Where a 400 V terminal passes through a transformer's steel cover, hot mineral oil must stay in and rain must stay out. The seal lies on the cover round a 45 mm hole, under the 80 mm foot of a porcelain insulator whose 42 mm spigot goes down through the hole. Once the terminal's nut is tight, the foot stands 5 mm above the cover. Up to two 6 mm wide strips, welded in and ground flush, cross the sealing face. The oil reaches about 100 °C and 32 kPa, the winter air -25 °C. 1,800 seals are needed a year.

The joint is a plain flat ring between a ground steel face and fired porcelain, neither of them perfectly flat, so it needs a soft, thick seal. Nitrile rubber stands mineral oil at this temperature. A steel-rule die cuts the ring from strip, with no mould to pay for.

I make it 6 mm thick, so the 5 mm gap squeezes it by a sixth. That also takes up small errors in the foot and the ground weld.

The outside matches the foot at 80 mm, which spreads the clamping force over all of the brittle flange. The 43 mm bore slips over the spigot with 0.5 mm all round and covers the edge of the hole. On the cover the sealing face is (80 - 45)/2 = 17.5 mm wide.

CAD program (CadQuery, mm):

```python
"""LV gasket."""

import cadquery as cq

LV = dict(stem=20, hole=45, foot_r=40, foot_z=17, waist_r=26, cap_r=23.5, top=50, cap_top=81, stem_top=150, inner_r=35,
          flag_z=108, barrel_h=46, plate=60, plate_z=53, plate_y=14, eyes=32, eye=14, tie_z=100, pitch=2.5, threads=(45, 74), key=(4, 32))
LV_SEAT = 5
SQUEEZE = 1  # how much thicker the free ring is than the gap under the foot
outside = 2 * LV["foot_r"]
bore = LV["hole"] - 2
height = LV_SEAT + SQUEEZE

result = cq.Workplane("XY").circle(outside / 2).circle(bore / 2).extrude(height)
```
